Three controller chips in a server need small heat sinks, and one design should serve all of them: 150,000 a year.

Each chip is 23 x 23 mm with a flat top. The hottest gives 10 W in air at 40 °C; another gives 6 W, but in air already warmed to 55 °C. The third lies between them. Enclosure fans blow the air along the board at roughly 3 m/s. Keep the chips' tops below 100 °C.

Above the most confined chip there is 8 mm to a steel floor. Around each chip, 3 mm beyond its edge is free on every side. The boards are handled during service, so the sink must not have loose or fragile fins. Nothing else touches it, and it carries no load but its own weight.

With 8 mm of height I take 7 and leave 1 mm under the steel floor. The sink is 28 mm square, 2.5 mm beyond the chip on each side.

Ten straight fins, 1 mm thick at 3 mm pitch, rise 5.5 mm from a 1.5 mm base. Fins and the floor between them give about 3,600 mm². If the moving air takes 60 W/m²K, 10 W warms the sink by 10 / (60 x 0.0036) = 46 K, to 86 °C. The 6 W chip ends at about 83 °C. The air figure is an assumption, so both need a test, with the bond's own temperature drop included.

The section is constant, so it is extruded in aluminium 6063 and sawn to 28 mm. Gaps 2 mm wide and 5.5 mm deep are easy on the extrusion die, and 1 mm fins stand up to handling. Thermal adhesive holds it, so the boards need no holes.

CAD program (CadQuery, mm):

```python
"""Chip sink."""

import cadquery as cq

CHIP_SINK = (28, 10, 3, 1.5, 7)


def make_extruded_sink(length, count, pitch, base, height):
    """Fins along x, from the origin."""
    sink = cq.Workplane("XY").box(length, (count - 1) * pitch + 1, height, centered=False)
    gaps = (
        cq.Workplane("XY", origin=(0, 1, base))
        .pushPoints([(0, pitch * i) for i in range(count - 1)])
        .box(length, pitch - 1, height - base, centered=False)
    )
    return sink.cut(gaps)


result = make_extruded_sink(*CHIP_SINK)
```
